- One of two contacts under a floor robot. It takes charging current from a sprung contact in the dock.
- Datum: the pad's centre on the robot's underside.
- The floor there is plastic, 3 mm thick, and can be shaped to suit the pad. Inside, 5 mm above the floor is free along the pad's left and right edges. Between them the seat of a spring stands on the floor, from 2.8 mm ahead of the pad's centre forward.
- The dock's contact is 8 mm wide, presses with 0.6 N and may arrive 7 mm off centre to either side. It slides on and off at every docking.
- 19 V, 0.6 A. A lead is soldered on inside the robot.
- Nothing may stand below the underside, where it would catch on rugs.
- Damp floors, dust.
- Fitted without screws or adhesive. 200,000 a year.

An 8 mm contact that may be 7 mm off needs 8 + 2 x 7 = 22 mm of metal to lie on it with its whole width. I make the pad 18 mm square, which allows that up to 5 mm each way. At 7 mm off, 9 - (7 - 4) = 6 mm of the contact's width still lies on the pad, which is ample for 0.6 A; the other 2 mm rides on the plastic beside it.

Brass sheet of 0.4 mm is stamped, bent and nickel plated, so that damp floors don't tarnish the face. It lies in a recess of its own thickness, flush with the underside, and its corners are rounded by 2 mm.

Two tabs, 4 mm wide, stand up at the left and right edges, clear of the spring's seat. They go through slots in the floor and are folded inward over it, which clamps the pad without any other part. Small notches beside each tab let it bend without tearing the plate's edge.

The folded tab is also where the lead is soldered, so no separate terminal is needed. Its section is 4 x 0.4 = 1.6 mm², far more than 0.6 A asks for.

The part in CadQuery (millimetres):

```python
"""Charging pad."""

import cadquery as cq

SKIN = 3
PAD_W = 18
PAD_T = 0.4
PAD_TAB = 4
PAD_RELIEF = (2.8, 7.6)

half, t, top = PAD_W / 2, PAD_T, SKIN
upright = (True, True, False)

# folded strip: a rounded loop, open at the top between the two lips
inside = (
    cq.Workplane("XY", origin=(0, 0, t))
    .box(PAD_TAB, PAD_W - 2 * t, top - t, centered=upright)
    .edges("|X")
    .fillet(t)
)
gap = cq.Workplane("XY", origin=(0, 0, top - t)).box(
    PAD_TAB, 2 * (half - 3.2), 3 * t, centered=upright
)
section = (
    cq.Workplane("XY")
    .box(PAD_TAB, PAD_W, top + t, centered=upright)
    .edges("|X")
    .fillet(2 * t)
    .cut(inside)
    .cut(gap)
)

# flat pad, relieved beside the bends
relief = (
    cq.Workplane("XY")
    .pushPoints([(0, s * (PAD_RELIEF[1] + PAD_W) / 2) for s in (-1, 1)])
    .rect(2 * PAD_RELIEF[0], PAD_W - PAD_RELIEF[1])
    .extrude(t)
)
piece = (
    cq.Workplane("XY")
    .box(PAD_W, PAD_W, t, centered=upright)
    .edges("|Z")
    .fillet(2)
    .cut(relief)
    .union(section)
)

result = piece
```
